A rack panel's wiring needs a lid that comes off toward the rear aisle, with other panels directly above and below. Datum: middle of the panel's lower front edge, in mm.
- It slides on two rails, outer faces at x ±219.7, tops at z 41.1. The rack's opening is 450 wide.
- The front plate's rear face is at y 1.5. Its top flange, underside z 42.2, reaches y 16 and should hide the cover's front edge.
- Hangers drop from that flange at x 217.2 to 218.7, y 4.5 to 16.
- Earth tongues touch the underside at z 41.2.
- At the rear it meets the rails' ends at y 97.2, with M3 nuts at x ±211, z 33. These ends turn in as far as x ±205, and the hem must stay between them. The captive screws' retainers have 5.5 shanks, 0.75 long.
- Cables up to 7.5 thick leave over a shelf at z 14 and stay in place when it opens.
- Black outside, conductive inside. 30,000 a year.

Top, sides and a rear flange are enough; the bottom stays open, so the lid slides away over the cables. Galvanised steel of 0.8 fits between the tongues at 41.2 and the flange at 42.2 with 0.2 left for the powder coat, and it is thick enough for the retainers' shanks.

The body is 442 wide, which leaves 0.5 between each side and its rail. At the rail's top corner the bend, 0.8 in inside radius, takes most of that: the lid can shift only 0.09 before it rides up. That is too little for folded sheet, so the body must grow to 442.4 before the tools are made, which gives 0.29 there. Two slots, 3.8 wide and open to the front, let the top pass the hangers. They end at y 16.5, almost wholly under the plate's flange.

The rear flange stops at z 25, 11 above the shelf. Its lower edge is rolled inward in an open hem, which stiffens the long edge and turns a smooth curve to the cables.

The blank is pierced in a die, hemmed, folded and coated. The inside is masked, since the tongues must touch bare zinc.

The part in CadQuery (millimetres):

```python
"""Cover."""

import cadquery as cq

FLANGE_D = 16
CORNER_R = 2
BODY_W, COVER_D, COVER_T, COVER_TOP, COVER_BOTTOM = 442, 98, 0.8, 42, 12
COVER_FRONT, NOSE_Y, HANGER_SLOT = 3.2, 1.8, (3.8, FLANGE_D + 0.5)  # its edges at the front plate
REAR_W, REAR_Z, HEM_W, HEM_L = 437, 25, 406, 3.5  # its rear flange, hemmed over the cables
COVER_SCREW_X, COVER_SCREW_Z, COVER_HOLE = 211, 33, 5.5
RETURN_Y = COVER_D - COVER_T
REAR_NUTS = [(s * COVER_SCREW_X, COVER_SCREW_Z) for s in (-1, 1)]
FROM_FRONT = (True, False, False)


def block(w, y0, y1, z0, z1):
    """A block w wide, centred across the cover."""
    return cq.Workplane("XY", origin=(0, y0, z0)).box(w, y1 - y0, z1 - z0, centered=FROM_FRONT)


t = COVER_T
side, hem = (BODY_W - t) / 2, REAR_Z + 2 * t
bend_y = COVER_D - 2 * t

# top and sides
cover = (
    block(BODY_W, COVER_FRONT, bend_y, COVER_BOTTOM, COVER_TOP)
    .edges("|Y and >Z").fillet(2 * t)
    .cut(
        block(BODY_W - 2 * t, COVER_FRONT, bend_y, COVER_BOTTOM, COVER_TOP - t)
        .edges("|Y and >Z").fillet(t)
    )
)

# the sides run on to the front plate
noses = (
    cq.Workplane("XY", origin=(0, NOSE_Y, COVER_BOTTOM))
    .pushPoints([(-side, 0), (side, 0)])
    .box(t, COVER_FRONT - NOSE_Y, COVER_TOP - 3 * t - COVER_BOTTOM, centered=FROM_FRONT)
)
cover = cover.union(noses).edges("|X and <Z").fillet(CORNER_R)

# rear flange
flange = (
    block(REAR_W, COVER_FRONT, COVER_D, hem, COVER_TOP)
    .edges("|X and >Z and >Y").fillet(2 * t)
    .cut(
        block(REAR_W, COVER_FRONT, RETURN_Y, hem, COVER_TOP - t)
        .edges("|X and >Z and >Y").fillet(t)
    )
    .edges("|Y and <Z").fillet(CORNER_R)
)
cover = cover.union(flange)

# hem
curl = (
    cq.Workplane("YZ")
    .moveTo(COVER_D, hem)
    .threePointArc((bend_y, hem - 2 * t), (bend_y - 2 * t, hem))
    .lineTo(bend_y - 2 * t, hem + HEM_L)
    .lineTo(bend_y - t, hem + HEM_L)
    .lineTo(bend_y - t, hem)
    .threePointArc((bend_y, hem - t), (RETURN_Y, hem))
    .close()
    .extrude(HEM_W / 2, both=True)
)
cover = cover.union(curl)

# hanger slots
slots = (
    cq.Workplane("XY", origin=(0, 0, COVER_TOP - t))
    .pushPoints([(s * (BODY_W / 2 - 2 * t - HANGER_SLOT[0] / 2), 0) for s in (-1, 1)])
    .box(*HANGER_SLOT, t, centered=FROM_FRONT)
)
cover = cover.cut(slots)

# screw holes
holes = (
    cq.Workplane("XZ", origin=(0, RETURN_Y, 0))
    .pushPoints(REAR_NUTS)
    .circle(COVER_HOLE / 2)
    .extrude(-t)
)
result = cover.cut(holes)
```
